When our robot backs on to its charger it steers by five infrared detectors on a board across its tail. Each should see no more than 20 degrees to either side, or stray light from the room misleads it. Design the piece in front of the board that does this.

Datum: the middle of the detector row, on the board's outer face. The detectors sit at x 0, ±35 and ±97. M3 screws at x ±114 come from outside, with 8 mm spacers between board and part. The board's own screws have their heads on the row's line at x ±88, 5.7 mm across and 1.7 high. Two charging pins stand out at x 0, one 18 above the row and one 17 below, and their nuts reach 4 mm from the pins' centres. Keep within 24 mm of the board, so the pins can enter the charger, and within x ±130. It will get knocked. 40 a year.

A hole with some depth limits the view through it, so the main piece can be one drilled bar. I saw 240 mm from 20 x 8 flat 6061, drill it in a jig and tumble the edges. Many dark plastics let infrared through; aluminium doesn't, and it takes knocks.

The five bores are 8 mm wide. The bar's front is 8 + 8 = 16 mm from the board, so through its bore the middle of a detector sees atan(4 / 16) = 14 degrees to either side. A detector's own width and height add to that, which is why I don't go right up to 20.

The bar alone doesn't keep the view to 20 degrees. Through the 8 mm gap behind it, over and under the bar, a detector would see the room from atan(10 / 8) = 51 degrees outward, and bare bores would mirror in light from up to atan(8 / 16) = 27 degrees.

So a sleeve of soft carbon-black rubber goes round each detector, cut from tube 8 mm inside and 11 outside. It takes a detector up to 8 mm across its corners, but the part that senses light must be smaller and sit low: if it's 2 mm across, it keeps to 20 degrees up to 16 - 5 / tan(20) = 2.26 mm off the board. At 8.5 mm long it is squeezed by 0.5 mm between board and bar, which shuts out light at its ends, and a little glue on the bar's back keeps it in line with its bore. At x ±97 it clears the heads of the board's screws by 97 - 5.5 - 88 - 2.85 = 0.65 mm. I paint the bores matt black, with a carbon-black paint, because some other blacks reflect infrared.

At 20 mm high the bar leaves 4 mm to the upper pin's nut and 3 mm to the lower one's. Two 3.4 mm holes take the screws, 6 mm from the ends.

The model, in build123d:

```python
"""Docking bar.

The origin is the middle of the bar's back, 8 mm out from the datum on the board; z points away from the board, y up.
"""

from build123d import *

SIDES = (1, -1)  # right, left
BASE = (Align.CENTER, Align.CENTER, Align.MIN)
CLEAR = {3: 3.4, 4: 4.5}
BAR = (240, 20, 8)
BAR_WINDOWS = (-97, -35, 0, 35, 97)
BAR_WINDOW_D = 8  # painted matt black; a rubber sleeve of the same bore closes the gap to the board
BAR_SCREW_X = 114


def holes(d, places, depth=8):
    with Locations(*places):
        Cylinder(d / 2, 2 * depth, mode=Mode.SUBTRACT)


with BuildPart() as bar:
    Box(*BAR, align=BASE)
    holes(BAR_WINDOW_D, [Pos(x, 0) for x in BAR_WINDOWS], 10)
    holes(CLEAR[3], [Pos(s * BAR_SCREW_X, 0) for s in SIDES], 10)

result = bar.part
```
